Just above the ankle, a soft cuff ties the wearer's leg to a walking trainer. We need its load-bearing layer, between a metal bracket outside and a 5 mm foam pad inside.

The bracket is 38 mm wide, with a 20 mm flat and wings that curve away at 39 mm inside radius. Its four 4 mm rivets sit 19° along the wings, 11.5 mm either side of the middle. Two M5 screw heads, 9.5 mm across, stand on the bracket's flat, 12.5 mm either side of the middle, and must stay reachable from inside. The pad is 44 mm wide and ends in a gap of 8° at the front. A strap loop is riveted on with one 4 mm rivet, 40° round on the front side. The cuff takes 110 N fore and aft at peak, has to open for the leg, and gets sweaty. Sixty a year.

The layer must bend open every day and still hold rivets, which leather does without a hinge. It is 2 mm thick, cut flat and formed round to a 39 mm outside radius with two 20 mm flats, so it lies in the bracket's wings.

At 38 mm it is as wide as the bracket, and the pad stands out 3 mm beyond each edge, so no leather edge meets the skin. The ends stop 3° short of the pad's for the same reason, which leaves a 14° opening. Their corners are rounded to 5 mm.

Two notches, 11 mm wide and open to the band's edges, pass the 9.5 mm screw heads, so the finished cuff can be screwed on from inside. Closed holes would leave only 19 − 12.5 − 5.5 = 1 mm of leather to the edges, which would tear. The 14 mm left between the notches is enough, since the bracket carries the load from wing to wing. Four 4.2 mm holes match the bracket's rivets, and a fifth takes the strap loop's.

Across a pair of rivets 29.6 mm of leather is left: 110 N / (29.6 × 2) = 1.9 MPa, even if one side takes everything.

The model, in build123d:

```python
"""Ankle cuff band."""

import math
from build123d import *

CLEAR = {3: 3.4, 4: 4.5, 5: 5.5, 6: 6.6}
CUFFS = {"thigh": (66, 72, 50, 86), "calf": (53, 47, 25, -133), "ankle": (39, 44, 25, -322)}
CUFF_FLAT, CUFF_PITCH, CUFF_GAP, CUFF_TAB_AT, CUFF_NOSE = 20, 25, (60, 68), 40, 8
CUFF_RIVET_AT, CUFF_RIVET_EDGE = 19, 7.5  # degrees along the bracket's wing, and the rivet's distance from its edges
BRACKET_T, BAND_T, FOAM_T, WEB_T, FOLD_R = 2, 2, 5, 1.5, 1.5
TAB_FLAT = 12
TAB_REACH = 12
LOOP_SPAN = 12
RIVET_HOLE = 4.2
FOLD_DIP, FOLD_GAP = 35, 0.2  # folded webbing comes down on itself at that angle


def polar(r, degrees, about=(0, 0)):
    return about[0] + r * math.cos(math.radians(degrees)), about[1] + r * math.sin(math.radians(degrees))


def cross_bore(start, way, d, length, mode=Mode.SUBTRACT):
    add(Solid.make_cylinder(d / 2, length, Plane(start, z_dir=way)), mode=mode)


def walk(steps, t, way=1, start=0.0):
    """Both faces of a strip that leaves its base flat along way * X. A step is a length, or (inside radius, angle), + folding up."""
    at, heading, runs = (0.0, 0.0), 0.0, []
    for step in steps:
        if isinstance(step, tuple):
            r, angle = step
            sign = math.copysign(1, angle)
            under = r + t if angle > 0 else r
            centre = polar(sign * under, heading + 90, at)
            stations = [(polar(sign * under, heading + angle * k / 2 - 90, centre), heading + angle * k / 2) for k in range(3)]
        else:
            stations = [(at, heading), (polar(step, heading, at), heading)]
        at, heading = stations[-1]
        runs.append([[(way * (start + x), z) for x, z in (polar(lift, h + 90, p) for p, h in stations)] for lift in (0, t)])
    return runs


def strip(t, width, flat, back=(), on=()):
    """A strip along X, its base flat about the origin with the underside at z = 0; back and on are the steps toward -X and +X."""
    with BuildSketch(Plane.XZ, mode=Mode.PRIVATE) as sketch:
        with BuildLine():
            for way, steps in ((-1, back), (1, on)):
                runs = walk([flat / 2, *steps], t, way)
                for points in (face for run in runs for face in run):
                    ThreePointArc(*points) if len(points) == 3 else Line(*points)
                Line(runs[-1][0][-1], runs[-1][1][-1])
        make_face()
    return Solid.extrude(sketch.sketch.face().moved(Pos(0, -width / 2, 0)), (0, width, 0))


def strip_point(t, flat, steps, way=1):
    """The end of those steps: a plane on the underside there, Z through the strip."""
    under, over = (face[-1] for face in walk([flat / 2, *steps], t, way)[-1])
    return Plane((under[0], 0, under[1]), x_dir=(0, 1, 0), z_dir=(over[0] - under[0], 0, over[1] - under[1]))


DIP_RUN = round(((2 * FOLD_R + WEB_T) * math.cos(math.radians(FOLD_DIP)) - WEB_T - FOLD_GAP) / math.sin(math.radians(FOLD_DIP)), 3)
DIP_REACH = (2 * FOLD_R + WEB_T) * math.sin(math.radians(FOLD_DIP)) + DIP_RUN * math.cos(math.radians(FOLD_DIP))


def doubled(length):
    """The steps of webbing that folds round a bar, comes down on itself, and lies there until that far from the bar."""
    return [(FOLD_R, 180 + FOLD_DIP), DIP_RUN, (FOLD_R, -FOLD_DIP), length - DIP_REACH]


def band_width(size):
    return max(CUFFS[size][1] - 9, 38)


def wing_rivets(size):
    """Which wing of the bracket, and where across it."""
    return [(way, s * (band_width(size) / 2 - CUFF_RIVET_EDGE)) for way in (-1, 1) for s in (-1, 1)]


def cuff_layers(size):
    """Bracket, band, pad, strap and tab of one cuff."""
    r, width, web, _ = CUFFS[size]
    screws, wing = [s * CUFF_PITCH / 2 for s in (-1, 1)], [(r, -CUFF_RIVET_AT - round(math.degrees(CUFF_RIVET_EDGE / r)))]

    def rivets(inside):
        return [(way, [(inside, -CUFF_RIVET_AT)], y, RIVET_HOLE) for way, y in wing_rivets(size)]

    def hoop(t, outer, wide, short, holes=()):
        return dict(t=t, width=wide, flat=CUFF_FLAT, on=[(outer - t, short - CUFF_GAP[0])], back=[(outer - t, -180), CUFF_FLAT, (outer - t, CUFF_GAP[1] + short - 180)],
                    holes=[*[(0, 0, y, 11) for y in screws], *holes], noses=dict.fromkeys((-1, 1), CUFF_NOSE - short))

    reach, fold = 180 - loop_bars(size)[2], TAB_REACH - TAB_FLAT / 2
    return dict(
        bracket=dict(t=BRACKET_T, width=band_width(size), flat=CUFF_FLAT, back=wing, on=wing, holes=[(0, 0, y, CLEAR[5]) for y in screws] + rivets(r), noses={-1: 3, 1: 3}),
        band=hoop(BAND_T, r, band_width(size), 3, [*rivets(r - BAND_T), (1, [(r - BAND_T, -CUFF_TAB_AT)], 0, RIVET_HOLE)]),
        pad=hoop(FOAM_T, r - BAND_T, width, 0),
        strap=dict(t=WEB_T, width=web, flat=CUFF_FLAT, on=[(r, reach), (FOLD_R, -180), (fold_back_radius(r), -CUFF_RETURN)]),
        tab=dict(t=WEB_T, width=web, flat=TAB_FLAT, on=[fold, *doubled(TAB_REACH + TAB_FLAT / 2)], holes=[(0, 0, 0, RIVET_HOLE), (1, [fold, *doubled(TAB_REACH)], 0, RIVET_HOLE)], noses={-1: 5, 1: 5}))


CUFF_RETURN = 80  # the strap's end is laid back on itself; the hook and loop that holds it is left as a gap


def fold_back_radius(r):
    return round(r + WEB_T + 2 * FOLD_R - (2 * FOLD_R - 0.8) / (1 - math.cos(math.radians(CUFF_RETURN))), 1)


def loop_bars(size):
    """The loop's two bars as (x, z) about the front arc's centre, and the angle at which the second lies."""
    lift = CUFFS[size][0] + WEB_T + FOLD_R
    first = polar(TAB_REACH, -CUFF_TAB_AT, polar(lift, 90 - CUFF_TAB_AT))
    far = math.hypot(*first)
    angle = math.degrees(math.atan2(*first) + math.acos((far**2 + lift**2 - LOOP_SPAN**2) / (2 * far * lift)))
    return first, polar(lift, 90 - angle), round(angle, 1)


spec = cuff_layers("ankle")["band"]

t, flat = spec["t"], spec["flat"]
with BuildPart() as part:
    add(strip(t, spec["width"], flat, spec.get("back", ()), spec.get("on", ())))
    for way, steps, y, d in spec.get("holes", ()):
        if way:
            spot = strip_point(t, flat, steps, way)
            cross_bore(spot.origin + Vector(0, y, 0) - spot.z_dir, spot.z_dir, d, t + 2)
        else:  # a screw head's notch, open to the near edge: a closed hole would leave 1 mm of leather there
            with BuildSketch(Plane.XY.offset(-1)):
                with Locations((steps, math.copysign(spec["width"] / 2, y))):
                    SlotCenterToCenter(spec["width"] - 2 * abs(y), d, rotation=90)
            extrude(amount=t + 2, mode=Mode.SUBTRACT)
    for way, r in spec.get("noses", {}).items():
        end = strip_point(t, flat, spec.get("on" if way > 0 else "back", ()), way)
        middles = [end.origin + end.z_dir * t / 2 + Vector(0, s * spec["width"] / 2, 0) for s in (-1, 1)]
        fillet([e for e in part.edges() if any((e.center() - at).length < 0.01 for at in middles)], r)

result = part.part
```
